A floor-standing laboratory cell needs a member along the front, under its work surface. Datum: x = 0 at the centre of the left front leg, z = 0 at the leg tops.

- It stands on six legs, 40 mm square, at x = 0, 613, 685, 1,265, 1,337 and 1,950.
- Five cross beams, 40 wide and 80 high, butt against its rear at x = 0, 415, 975, 1,535 and 1,950, from z = 0 to 80. The deck plate lies at z = 80.
- Three door pivots are welded to its front at x = 62.5, 714.5 and 1,887.5, from z = 0 to 10.
- A 1.5 mm cover is held from below by M4 screws at x = 123, 523, 775, 1,175, 1,427 and 1,827. No nut can be reached.
- A person leaning puts 1,000 N anywhere along it.
- It is wiped with ethanol. 40 a year.

The cross beams' ends settle the height: 80 mm gives each a full weld and brings the deck level with all the beams. A 40 mm width matches the legs. I use 40 x 80 mild steel tube, sawn to 1,990 mm so that it ends flush with the outer legs.

The worst span is 613 mm between leg centres. There 1,000 N gives 153 N m, and a 4 mm wall sees about 9 MPa, so strength doesn't set the wall. The threads do: with no access for nuts, the six M4 screws bite straight into the underside, and 4 mm gives them one diameter of thread. Welding suits S235, and the beam is powder coated with the frame. Apart from those six holes it is plain, and the pivots are welded to its front.

CAD program (CadQuery, mm):

```python
"""Front beam.

The origin is on the floor, under the cell's front left corner: the brief's x = 0 is x = 50 here, and its z = 0 is z = 810.5.
"""

import cadquery as cq

W = 2050
T = 1.5  # covers and doors, bent at an inside radius of one thickness
CORNER = 95
Z_DECK, SKIN, PLATE = 900, 1.5, 8  # stainless skin on an aluminium plate
Z_PLATE = Z_DECK - SKIN - PLATE
MULLION = 96
BAY = (W - 2 * CORNER - 2 * MULLION) / 3
BAYS = [CORNER + BAY / 2 + i * (BAY + MULLION) for i in range(3)]
TUBE, BEAM, WALL, INSET = 40, 80, 4, 30  # the wall holds 1 d of M4
HALF = TUBE / 2
Z_BEAM = Z_PLATE - BEAM
Z_BAND = Z_BEAM - T
Y_FRONT = INSET + HALF


def about(middle, span):
    return [middle - span / 2, middle + span / 2]


DEEP = (TUBE, BEAM)
LONG = W - 2 * INSET

tube = cq.Workplane("YZ", origin=(INSET, Y_FRONT, Z_BEAM + BEAM / 2))
bore = tube.rect(*[side - 2 * WALL for side in DEEP]).extrude(LONG).edges("|X").fillet(WALL / 2)
holes = (
    cq.Workplane("XY", origin=(0, Y_FRONT, Z_BAND))
    .pushPoints([(x, 0) for bay in BAYS for x in about(bay, 400)])
    .circle(4 / 2)
    .extrude(18)
)

result = tube.rect(*DEEP).extrude(LONG).edges("|X").fillet(1.5 * WALL).cut(bore).cut(holes)
```
